Two section A V-belts drive the lower wheel shaft of a band saw from a motor pulley of 60 mm pitch diameter; design the large pulley, which slows the motor 7:1. It transmits 68 N m, with peaks of 102 N m, and the belts pull the shaft sideways with 700 N. The shaft is 30 mm thick, with an 8 x 7 x 50 key. The hub is pushed against a collar; from that face, the belts' middles lie 7 mm forward and 8 mm back, the middle of the nearest bearing is 20 mm forward, and a circlip groove begins 55.5 mm back. The hub mustn't creep along the shaft. An inductive pickup with 4 mm range stands 19.5 mm back, 120 mm from the axis, and must get pulses from the pulley. The deck is 240 mm above the axis, and a wall beside the pulley stands 221.7 mm from the axis. Output is 400 saws a year.

Seven times 60 mm gives a pitch diameter of 420 mm. At that size a sand casting in grey iron puts metal only where it's needed, and 400 a year pays for a pattern.

- **Offset rim.** The 35 mm rim sits over the hub's front end, so the belts pull 20.5 mm from the bearing's middle. Centred on the 55 mm hub, they would pull 47.5 mm from it.
- **Spokes.** Six, 12 mm thick, stand 10 mm behind the rim's middle. Their backs pass the pickup at 3 mm and give six pulses a turn.
- **Grooves.** 38°, as the standard asks at this diameter, and 15 mm apart.
- **Hub.** The screw hole over the key cuts into the keyway's sides and leaves 9 mm of the key's 42 mm flank unsupported, so the key carries 102/0.015 = 6,800 N on 33 x 3 mm, which is 69 MPa. Two M12 screws, one over the key, lock the hub.

Bore and grooves are turned in one chucking, so they run true. Then the pulley is broached, tapped, painted and balanced.

CAD program (CadQuery, mm):

```python
"""Driven pulley.

z = 0 is the rim's middle, and z points back; the hub's front face, which meets the collar, is at z = -0.5.
PULLEY_HUB_X, PULLEY_SCREW_X and BELT_XS are measured from the front of the saw's frame.
"""

import math
import cadquery as cq

LARGE_STOCK = 4
DRAFT = 1.5
RIM_W = 30
SPOKES = 6
SHAFT_D = 30
KEY_W = 8
KEY_ROOM = 3.3
HUB_L = 55
PULLEY_HUB_X = 158
PULLEY_SCREW_X = 201
BELT_W = 13
BELT_TOP = 3.3
BELT_XS = (151, 166)
LARGE_FLANK = 19
LARGE_PULLEY = 420
PULLEY_W = 35
GROOVE_DEEP = 11
PULLEY_WEB = 10  # the spokes stand behind the belts, so that the rear bearing lies near their pull
PULLEY_X = sum(BELT_XS) / 2


def polar(radius, degrees):
    return radius * math.cos(math.radians(degrees)), radius * math.sin(math.radians(degrees))


def outline(corners):
    """A sketch through corners (u, v) or (u, v, radius)."""
    points = [corner[:2] for corner in corners]
    sketch = cq.Sketch().polygon(points + points[:1])
    for u, v, radius in (corner for corner in corners if len(corner) == 3):
        sketch = sketch.reset().vertices(cq.NearestToPointSelector((u, v, 0))).fillet(radius)
    return sketch.reset()


def turned(corners):
    """Corners (radius, z) revolved about z."""
    return cq.Workplane("XZ").placeSketch(outline(corners)).revolve(360, (0, 0, 0), (0, 1, 0))


def led_in_bore(d, z0, z1, edge=0.5):
    return turned([(0, z0), (d / 2 + edge, z0), (d / 2, z0 + edge), (d / 2, z1 - edge), (d / 2 + edge, z1), (0, z1)])


def keyed_bore(d, z0, z1):
    """H7 bore with a DIN 6885 keyway toward +y."""
    keyway = cq.Workplane("XY", origin=(0, 0, z0)).box(KEY_W, d / 2 + KEY_ROOM, z1 - z0, centered=(True, False, False))
    return led_in_bore(d, z0, z1).union(keyway)


def spoke_window(radius, root_half, tip_half, corner, parting=0):
    """The window between the spokes at 30 and 90 degrees; it opens out both ways from the parting."""
    half_pitch = 180 / SPOKES
    middle = 90 - half_pitch
    end = radius + 2
    narrowing = (root_half - tip_half) / end
    # where the sides of neighbouring spokes meet
    along = root_half / (math.tan(math.radians(half_pitch)) + narrowing)
    apex = along / math.cos(math.radians(half_pitch))
    reach = math.hypot(end, tip_half)
    spread = half_pitch - math.degrees(math.atan2(tip_half, end))
    corners = [polar(apex, middle), polar(reach, middle - spread), polar(2 * radius, middle), polar(reach, middle + spread)]
    window = outline(corners).circle(radius, mode="i").reset().vertices().fillet(corner).reset()
    return (
        cq.Workplane("XY", origin=(0, 0, parting))
        .placeSketch(window)
        .extrude(RIM_W / 2, both=True, taper=-2 * DRAFT)
    )


def true_up(rim, half, hub_front, hub_back):
    """Turn a cast wheel's rim, and face its hub."""
    return turned([(0, hub_front), (rim / 2, hub_front), (rim / 2, -half), (rim - 0.5, -half), (rim, 0.5 - half),
                   (rim, half - 0.5), (rim - 0.5, half), (rim / 2, half), (rim / 2, hub_back), (0, hub_back)])


def belt_half_width(depth, flank=LARGE_FLANK):
    return BELT_W / 2 - depth * math.tan(math.radians(flank))


def belt_groove(pitch_d, flank, z):
    top, deep, root = pitch_d / 2 + BELT_TOP, GROOVE_DEEP, belt_half_width(GROOVE_DEEP, flank)
    return turned([(top, z - BELT_W / 2), (top, z + BELT_W / 2), (top - deep, z + root), (top - deep, z - root)])


def driven_pulley_casting():
    inside, rim, half, web, hub = LARGE_PULLEY / 2 - 16, LARGE_PULLEY / 2 + BELT_TOP + LARGE_STOCK, PULLEY_W / 2 + LARGE_STOCK, 6, 32
    front, cored = PULLEY_HUB_X - PULLEY_X - LARGE_STOCK, SHAFT_D / 2 - LARGE_STOCK
    back, near, far = front + HUB_L + 2 * LARGE_STOCK, PULLEY_WEB - web, PULLEY_WEB + web
    casting = turned([(cored, front), (hub, front, 2), (hub + 1, near, 4), (inside, near, 4), (inside + 2.5, -half), (rim - 0.7, -half), (rim, PULLEY_WEB),
                      (rim - 0.5, half), (inside + 1, half), (inside, far, 4), (hub + 1, far, 4), (hub, back, 2), (cored, back)])
    window = spoke_window(inside - 6, 19, 10, 10, PULLEY_WEB)
    for i in range(SPOKES):
        casting = casting.cut(window.rotate((0, 0, 0), (0, 0, 1), i * 360 / SPOKES))
    return casting


front = PULLEY_HUB_X - PULLEY_X
pulley = driven_pulley_casting().intersect(true_up(LARGE_PULLEY / 2 + BELT_TOP, PULLEY_W / 2, front, front + HUB_L))
for x in BELT_XS:
    pulley = pulley.cut(belt_groove(LARGE_PULLEY, LARGE_FLANK, x - PULLEY_X))
pulley = pulley.cut(keyed_bore(SHAFT_D, front, front + HUB_L))
for plane in ("YZ", "ZX"):
    pulley = pulley.cut(cq.Workplane(plane, origin=(0, 0, PULLEY_SCREW_X - PULLEY_X)).circle(12 / 2).extrude(35))

result = pulley
```
